- Job: shut the open bore at one end of a bearing housing against dust and fingers. It goes in last, from outside.
- The bore is 30 mm in diameter and 10 mm deep from the housing's side. There it steps down to 28 mm.
- A ball bearing sits in the 28 mm bore, its face 0.5 mm behind the step. It must stay free to move lengthwise. The shaft's end is 0.8 mm behind the step.
- Nothing may stand out beyond the housing's side.
- No working load, but it must stay put under vibration, in an indoor machine.
- 400 a year.

The cap must hold by itself in a plain bore without touching the bearing. I turn it from 6061-T6 bar as a cup and part it off.

It is 30.05 mm in diameter, a press fit of 0.05 mm in the 30 mm bore, so it needs no screws. Its full 10 mm length guides it straight and brings the rim flush with the housing. The 28 mm recess, 8 mm deep, leaves a wall of about 1 mm, which gives a little as the cap goes in.

The 2 mm floor is at the inner end and seats on the bore's step. That leaves 0.5 mm to the bearing and 0.8 mm to the shaft. A 0.3 mm chamfer on the leading edge starts the press.

The part in build123d (millimetres):

```python
"""Bearing cap. Shuts the housing's opening, clear of the floating bearing. Its floor lies at z = 0."""

from build123d import *

UP = (0, 0, 1)
FROM_TOP = (Align.CENTER, Align.CENTER, Align.MAX)
LEAD_IN = 0.3
OPENING_D, OPENING_DEEP = 28, 8
CAP_D, CAP_T, CAP_PRESS = 30, 2, 0.05  # a cup that lines the opening and goes in last
CAP_L = OPENING_DEEP + CAP_T


def facing(at, out):
    """The place at a point on a face, with z pointing out of it."""
    return Plane(at, z_dir=out).location


def drilled(points, out, d, depth):
    with Locations(*[facing(p, out) for p in points]):
        Cylinder(d / 2, depth, align=FROM_TOP, mode=Mode.SUBTRACT)


def turned(outline):
    """A body of revolution about z, from (radius, z) points."""
    with BuildPart() as part:
        with BuildSketch(Plane.XZ):
            with BuildLine():
                Polyline(*outline, close=True)
            make_face()
        revolve(axis=Axis.Z)
    return part.part


r = (CAP_D + CAP_PRESS) / 2
with BuildPart() as cap:
    add(turned([(0, 0), (r - LEAD_IN, 0), (r, LEAD_IN), (r, CAP_L), (0, CAP_L)]))
    drilled([(0, 0, CAP_L)], UP, OPENING_D, OPENING_DEEP)

result = cap.part
```
